- Front housing of a vacuum rotary feedthrough: bolts to the chamber, carries the output shaft's bearings and forms part of the sealed wall.
- Datum: flange face z = 0, positive toward the air.
- Port: CF40, ISO 3669 (70 across, 12.7 thick, six 6.7 holes on 58.7, knife on 41.9); bore 35. M6 nuts sit behind the flange.
- Front bearing 10 × 26 × 8 at z −8 to 0, between two DIN 472 rings: 720 N radial.
- Rear bearing 17 × 40 × 12 at z 29.3 to 41.3: 1,072 N radial, 138 N toward the chamber.
- Both radial loads can turn with the shaft.
- Barrel, 58 outside, stops at z 31.5; its mouth has a 55 register, then M54 × 1, 8 deep in all.
- A ring 51 across and 0.8 thick is welded on at z 42; its nose is 49.3 × 0.5.
- Ultra-high vacuum inside, 300 °C bake, no trapped gas.
- 300 a year.

One piece of 304L avoids any joint between the knife edge and the rear weld. It is turned from bar, with both bearing seats bored in one chucking so they line up, and the knife edge turned last.

The boss is 30 mm, which leaves 2.5 mm all round in the port and 1.4 mm of wall behind the ring grooves. A 44 mm neck clears the nuts' corners, with 11.8 mm of straight length for nut and spanner.

Because the load turns, the outer rings must not creep: the seats are 25.985 and 39.985 mm. A shoulder with a 35 mm bore takes the rear bearing's thrust. The space behind the front bearing opens into a gallery, and a 2.5 mm hole beside the boss vents it to the chamber.

The weld lip is 0.8 mm thick, to match the ring, and 2.5 mm long, which keeps heat from the bearing and leaves metal for a second weld. The ring's nose stops only 0.2 mm from the rear bearing, so the same ring will not fit once the lip is cut back: the second one must be deeper by what was cut off, with a hollow 41 mm across and as deep as the cut over the bearing.

CAD program (FreeCAD, mm):

```python
"""Body."""

import math
import FreeCAD as App
import Part
from FreeCAD import Vector

EDGE, LEAD = 0.3, 0.5
FLANGE_D, FLANGE_T = 70, 12.7
BOLTS, BOLT_CIRCLE, BOLT_HOLE = 6, 58.7, 6.7
RECESS_D, FLOOR_Z = 48.3, 1.2
WALL_R = 0.5  # the tool's radius at the foot of the recess wall
KNIFE_D, KNIFE_Z, KNIFE_FLANK, KNIFE_BACK = 41.9, 0.65, 20, 30
WALL_Z = KNIFE_Z + (RECESS_D - KNIFE_D) / 2 * math.tan(math.radians(KNIFE_FLANK))
FLOOR_D = KNIFE_D - 2 * (FLOOR_Z - KNIFE_Z) * math.tan(math.radians(KNIFE_BACK))
BOSS_D, BOSS_Z, ROOT_R, FRONT_Z = 30, -11, 1, -8
VENT_D, VENT_CIRCLE, VENT_ANGLE = 2.5, 34.5, 150
NECK_D, CONE_Z, RIM_Z = 44, 26, 31
BARREL_D = 58
BARREL_Z = 31.5
B6000, B6203 = (10, 26, 8), (17, 40, 12)
MAIN_W = B6000[2]
SEAT_TIGHT = 0.015
SEAT_D = B6000[1] - SEAT_TIGHT
REAR_SEAT_D = B6203[1] - SEAT_TIGHT
RING_26 = 27.2, 1.2, 2.8, 3.8, 2  # DIN 472
BORE_GROOVE_W = 1.3
THREAD_D = 54
THREAD_LEAD = 0.8
REGISTER_D, REGISTER_PLAY, REGISTER_L = 55, 0.08, 2
RELIEF_W, SPIGOT_L = 1.5, 8
RELIEF_D = THREAD_D - 2 * THREAD_LEAD
ROOM_D, ROOM_Z, ROOM_LEAD = 35, 3, 3
GALLERY_D, GALLERY_Z, GALLERY_W = 38, 7, 3
LIP_D, LIP_T, LIP_H = 51, 0.8, 2.5  # the thin lip keeps weld heat from the bearing, and is long enough to be cut back at an overhaul
LIP_BORE = LIP_D - 2 * LIP_T
LIP_Z = BARREL_Z + SPIGOT_L
BODY_END_Z = LIP_Z + LIP_H
REAR_Z = 29.3


def turned(*corners):
    """Revolves a half section, given as (diameter, z) corners, about z."""
    points = [Vector(d / 2, 0, z) for d, z in corners]
    section = Part.Face(Part.makePolygon(points + points[:1]))
    return section.revolve(Vector(0, 0, 0), Vector(0, 0, 1), 360)


def rims(part, *places):
    """The circular edges at (diameter, z)."""
    return [edge for edge in part.Edges if isinstance(edge.Curve, Part.Circle) for d, z in places
            if abs(2 * edge.Curve.Radius - d) < 0.01 and (edge.Curve.Center - Vector(0, 0, z)).Length < 0.01]


def spigot(z, way):
    """Corners of the register, relief and thread that run from a shoulder at z."""
    register, relief_end = REGISTER_D - REGISTER_PLAY, REGISTER_L + RELIEF_W
    steps = [(register, 0), (register, REGISTER_L), (RELIEF_D, REGISTER_L), (RELIEF_D, relief_end),
             (THREAD_D, relief_end + THREAD_LEAD), (THREAD_D, SPIGOT_L - THREAD_LEAD), (RELIEF_D, SPIGOT_L)]
    return [(d, z + way * length) for d, length in steps]


body = turned((SEAT_D, BOSS_Z), (BOSS_D, BOSS_Z), (BOSS_D, FLOOR_Z),
              (FLOOR_D, FLOOR_Z), (KNIFE_D, KNIFE_Z), (RECESS_D, WALL_Z), (RECESS_D, 0),
              (FLANGE_D, 0), (FLANGE_D, FLANGE_T), (NECK_D, FLANGE_T), (NECK_D, CONE_Z),
              (BARREL_D, RIM_Z), (BARREL_D, BARREL_Z), *spigot(BARREL_Z, 1),
              (LIP_D, LIP_Z), (LIP_D, BODY_END_Z), (LIP_BORE, BODY_END_Z), (LIP_BORE, LIP_Z),
              (REAR_SEAT_D, LIP_Z), (REAR_SEAT_D, REAR_Z), (ROOM_D, REAR_Z), (ROOM_D, ROOM_Z + ROOM_LEAD), (SEAT_D, ROOM_Z))
body = body.makeFillet(ROOT_R, rims(body, (BOSS_D, FLOOR_Z), (NECK_D, FLANGE_T), (NECK_D, CONE_Z)))
body = body.makeFillet(WALL_R, rims(body, (RECESS_D, WALL_Z)))
body = body.makeChamfer(LEAD, rims(body, (BOSS_D, BOSS_Z)))
body = body.makeChamfer(EDGE, rims(body, (SEAT_D, BOSS_Z), (REAR_SEAT_D, LIP_Z), (FLANGE_D, 0), (FLANGE_D, FLANGE_T)))
body = body.cut(Part.makeCylinder(RING_26[0] / 2, BORE_GROOVE_W, Vector(0, 0, FRONT_Z - BORE_GROOVE_W)))
body = body.cut(Part.makeCylinder(RING_26[0] / 2, BORE_GROOVE_W, Vector(0, 0, FRONT_Z + MAIN_W)))
# the vent pumps the inside out through a gallery behind the front bearing
body = body.cut(Part.makeCylinder(GALLERY_D / 2, GALLERY_W, Vector(0, 0, GALLERY_Z)))
vent = Part.makeCylinder(VENT_D / 2, GALLERY_Z + 1, Vector(VENT_CIRCLE / 2, 0, 0))
body = body.cut(vent.rotated(Vector(0, 0, 0), Vector(0, 0, 1), VENT_ANGLE))

bolt_place = Vector(BOLT_CIRCLE / 2, 0, 0)
bolt_hole = Part.makeCylinder(BOLT_HOLE / 2, FLANGE_T + 1, bolt_place).fuse(
    Part.makeCone(BOLT_HOLE / 2 + EDGE, BOLT_HOLE / 2, EDGE, bolt_place))
for i in range(BOLTS):
    body = body.cut(bolt_hole.rotated(Vector(0, 0, 0), Vector(0, 0, 1), i * 360 / BOLTS))

result = body
Part.show(result)
```
